Design the chassis that holds a music box movement in line. 100,000 a year; dry, lightly greased.

Origin: middle of the case floor's top face; x right, y rear, z up. The case is 57 x 43 mm inside.

- Drum: axis along y at x 11.5, z 8.4; largest diameter 16; body from y -13.3 to 12.65. Its 2.92 mm axle ends at y 14.55. In front it runs on an M3 x 0.5 pivot screw, y -12.3 to -19.8.
- Crankshaft: 2.5 mm, along x at y 11, z 18.5, tip at x -6, dropped in from above. Worm from x 7 to 20.2. Caps at x 0.9 and 22.1 are 1.5 mm thick and have two 1.7 mm holes, 4.8 mm apart.
- Comb: underside at z 11.3, M3 screws at (-14.8, 1.2) and (-10, -7.5).
- Floor screws: M2.5 at (-16.4, -16.6), (-16.4, 12.2), (21.4, -3).

Loads: 15 N across the crank at x 51.5, from any side; end-on knocks.

Comb, drum and shaft must agree to tenths of a millimetre, so one piece carries them all. At this volume I die-cast it in zinc, then drill and tap it in a jig, with 1.5 degrees of draft on the posts.

The base is 45 x 36 x 2 mm with a stiffening rib. The 16 mm drum hangs to 0.4 mm above the floor, so a window is cut beneath it. Lugs at the window's ends take the pivot's thread and a 3 mm bearing hole.

The shaft lies in open seats on two posts. A 15 N push puts 15 x 50.6 / 21.2 = 36 N on the outer one and 21 N the opposite way on the inner one, so either end of the shaft may be lifted. Studs of 1.5 mm, staked over the caps, hold it down.

A third post stops the shaft's tip with 0.1 mm of play, and a 2.4 mm web braces it against knocks. The comb's seat is cored from below between its screws to avoid a thick lump.

CAD program (CadQuery, mm):

```python
"""Frame."""

import cadquery as cq
from math import atan, cos, degrees, radians, sin, tan

PLY = 4
SHAFT_Y = 11
SHAFT_Z = 22.5
TIP_X = -6
MODULE = 0.5
GEAR_TEETH = 30
WORM_D = 6
GEAR_R = MODULE * GEAR_TEETH / 2
MESH_PLAY = 0.1
DRUM_X, SHELL_Y, DRUM_Z = 11.5, 8.2, SHAFT_Z - GEAR_R - (WORM_D / 2 - MODULE) - MESH_PLAY
DRUM_D = 13
DRUM_L = 20
PIVOT_D = 3
COMB_T, TOOTH_BLANK, TRACK, TRACK_SHIFT = 1, 0.5, 1, 0.5
BASS_L = 19
TOOTH_STEP = 0.55
SCREW_PITCH, SCREW_BACK = 10, 3.6
TIP_GAP = 0.35  # the comb is pushed against a feeler of this size on the bare part of the drum, then screwed down
PLUCK_ANGLE = 30  # the tips stand above the drum's axis, so a pin draws away as it lifts
COMB_X = DRUM_X - (DRUM_D / 2 + TIP_GAP) * cos(radians(PLUCK_ANGLE))
COMB_Y = SHELL_Y - DRUM_L / 2 - TRACK_SHIFT
COMB_Z = DRUM_Z + (DRUM_D / 2 + TIP_GAP) * sin(radians(PLUCK_ANGLE)) + TOOTH_BLANK - COMB_T
NOTES = [587, 659, 740, 784, 880, 880, 988, 1109, 1175, 1175, 1319, 1480, 1480, 1568, 1760, 1976, 2217, 2349]
DRAFT, ROOT_R = 1.5, 0.4
BASE_X, BASE_Y, BASE_L, BASE_W, BASE_T, BASE_R = 2.5, -2.2, 45, 36, 2, 2.5
RIB_INSET, RIB_T, RIB_H = 1.2, 1.6, 3.8
WINDOW_W, WINDOW_FRONT, WINDOW_REAR, WINDOW_R = 13, -15.4, 12.5, 1
POST_PITCH, POST_T, POST_W, POST_R = 21.2, 4.2, 8, 1.2
THRUST_T, THRUST_W, THRUST_PLAY = 2.8, 6, 0.1
BRACE_T, BRACE_H = 2.4, 16.5
OPENING_X, OPENING_Y, OPENING_L, OPENING_W = -0.5, -5, 7, 19
LUG_W, LUG_H, FRONT_LUG_T, REAR_LUG_T = 8.5, 12.5, 4.2, 2.6
SEAT_L, SEAT_W, SEAT_R, SEAT_SHIFT, CORE_D, CORE_TOP = 20, 7, 1.5, 1, 4, 3.2
MOUNTS, MOUNT_D, MOUNT_H = [(-16.4, -16.6), (-16.4, 12.2), (21.4, -3)], 5.6, 5
SHAFT_SEAT, AXLE_HOLE = 2.7, 3
STUD_D, STUD_PITCH, STUD_HEAD_D, STUD_HEAD_H = 1.5, 4.8, 2.4, 0.6
KEEPER_T = 1.5
POSTS_X = [DRUM_X - POST_PITCH / 2, DRUM_X + POST_PITCH / 2]
POST_H, SEAT_H = SHAFT_Z - PLY + SHAFT_SEAT / 2, COMB_Z - PLY
COMB_SCREW = 3
FLOOR_SCREW = 2.5


def track_y(tooth):
    """Where a tooth lies from the middle of the comb; the bass is next to the gear."""
    return ((len(NOTES) - 1) / 2 - tooth) * TRACK


def root_x(y):
    """The slanted line on which the teeth spring from the heel."""
    return -BASS_L + TOOTH_STEP * (track_y(0) - y) / TRACK


ROOT_ANGLE = degrees(atan(TOOTH_STEP / TRACK))
SEAT = (
    cq.Location((root_x(0), 0, 0))
    * cq.Location((0, 0, 0), (0, 0, 1), ROOT_ANGLE)
    * cq.Location((-SCREW_BACK, SEAT_SHIFT, 0))
)
COMB_HOLES = [(SEAT * cq.Location((0, side * SCREW_PITCH / 2, 0))).toTuple()[0] for side in (1, -1)]
SEAT_HOLES = [(COMB_X + hole[0], COMB_Y + hole[1]) for hole in COMB_HOLES]
STUDS = [(x, SHAFT_Y + side * STUD_PITCH / 2) for x in POSTS_X for side in (1, -1)]


def rounded_block(length, width, radius, height, taper=DRAFT):
    """A drafted block with rounded corners, standing on the origin."""
    outline = cq.Sketch().rect(length, width).vertices().fillet(radius)
    return cq.Workplane("XY").placeSketch(outline).extrude(height, taper=taper)


def frame_casting(stud_height):
    """The frame before it is drilled and its studs are staked."""
    thrust_x = TIP_X - THRUST_PLAY - THRUST_T / 2 + (SHAFT_Z - PLY) * tan(radians(DRAFT))
    body = rounded_block(BASE_L, BASE_W, BASE_R, BASE_T).translate((BASE_X, BASE_Y, 0))
    # Bosses for the floor screws
    body = body.union(
        cq.Workplane("XY").pushPoints(MOUNTS).circle(MOUNT_D / 2).extrude(MOUNT_H, taper=DRAFT)
    )
    # Two shaft posts and the thrust post
    for x in POSTS_X:
        body = body.union(rounded_block(POST_T, POST_W, POST_R, POST_H).translate((x, SHAFT_Y, 0)))
    body = body.union(
        rounded_block(THRUST_T, THRUST_W, POST_R, POST_H).translate((thrust_x, SHAFT_Y, 0))
    )
    # A web braces the thrust post against a knock on the crank
    body = body.union(
        cq.Workplane("XY")
        .center((thrust_x + POSTS_X[0]) / 2, SHAFT_Y)
        .rect(POSTS_X[0] - thrust_x, BRACE_T)
        .extrude(BRACE_H, taper=DRAFT)
    )
    # Lugs for the drum's pivot and axle; the window cuts their inner faces
    for y, lug in ((WINDOW_FRONT, FRONT_LUG_T), (WINDOW_REAR, REAR_LUG_T)):
        body = body.union(rounded_block(LUG_W, 2 * lug, POST_R, LUG_H).translate((DRUM_X, y, 0)))
    # Comb seat, cored from below between its screws
    seat = cq.Location((COMB_X, COMB_Y, 0)) * SEAT
    body = body.union(rounded_block(SEAT_W, SEAT_L, SEAT_R, SEAT_H).val().moved(seat))
    body = body.cut(cq.Solid.makeCone(CORE_D / 2, CORE_TOP / 2, SEAT_H - BASE_T).moved(seat))
    floor = body.faces("|Z").filter(lambda f: abs(f.Center().z - BASE_T) < 1e-3).val()
    roots = [edge for wire in floor.innerWires() for edge in wire.Edges()]
    body = body.newObject(roots).fillet(ROOT_R)
    # Stiffening rib all round, and the windows under drum and comb
    inset = 2 * (RIB_INSET + RIB_T)
    rib = rounded_block(BASE_L - 2 * RIB_INSET, BASE_W - 2 * RIB_INSET, BASE_R, RIB_H).cut(
        rounded_block(BASE_L - inset, BASE_W - inset, BASE_R - RIB_T, RIB_H, taper=-DRAFT)
    )
    body = body.union(rib.translate((BASE_X, BASE_Y, 0)))
    window = rounded_block(WINDOW_W, WINDOW_REAR - WINDOW_FRONT, WINDOW_R, LUG_H, taper=-DRAFT)
    opening = rounded_block(OPENING_L, OPENING_W, WINDOW_R, LUG_H, taper=-DRAFT)
    body = body.cut(window.translate((DRUM_X, (WINDOW_FRONT + WINDOW_REAR) / 2, 0)))
    body = body.cut(opening.translate((OPENING_X, OPENING_Y, 0)))
    # Open seats for the shaft, and the studs for their caps
    body = body.cut(
        cq.Workplane("YZ", origin=(POSTS_X[0] - POST_T / 2, SHAFT_Y, POST_H))
        .slot2D(2 * SHAFT_SEAT, SHAFT_SEAT, 90)
        .extrude(POST_PITCH + POST_T)
    )
    return body.union(
        cq.Workplane("XY", origin=(0, 0, POST_H))
        .pushPoints(STUDS)
        .circle(STUD_D / 2)
        .extrude(stud_height)
    )


def drilled(casting):
    for points, screw in ((MOUNTS, FLOOR_SCREW), (SEAT_HOLES, COMB_SCREW)):
        casting = casting.cut(
            cq.Workplane("XY").pushPoints(points).circle(screw / 2).extrude(POST_H)
        )
    for y, bore, lug in ((WINDOW_FRONT, PIVOT_D, FRONT_LUG_T), (WINDOW_REAR, AXLE_HOLE, REAR_LUG_T)):
        casting = casting.cut(
            cq.Workplane("XZ", origin=(DRUM_X, y, DRUM_Z - PLY))
            .circle(bore / 2)
            .extrude(lug, both=True)
        )
    return casting


frame = drilled(frame_casting(KEEPER_T)).union(
    cq.Workplane("XY", origin=(0, 0, POST_H + KEEPER_T))
    .pushPoints(STUDS)
    .circle(STUD_HEAD_D / 2)
    .extrude(STUD_HEAD_H)
)

result = frame
```
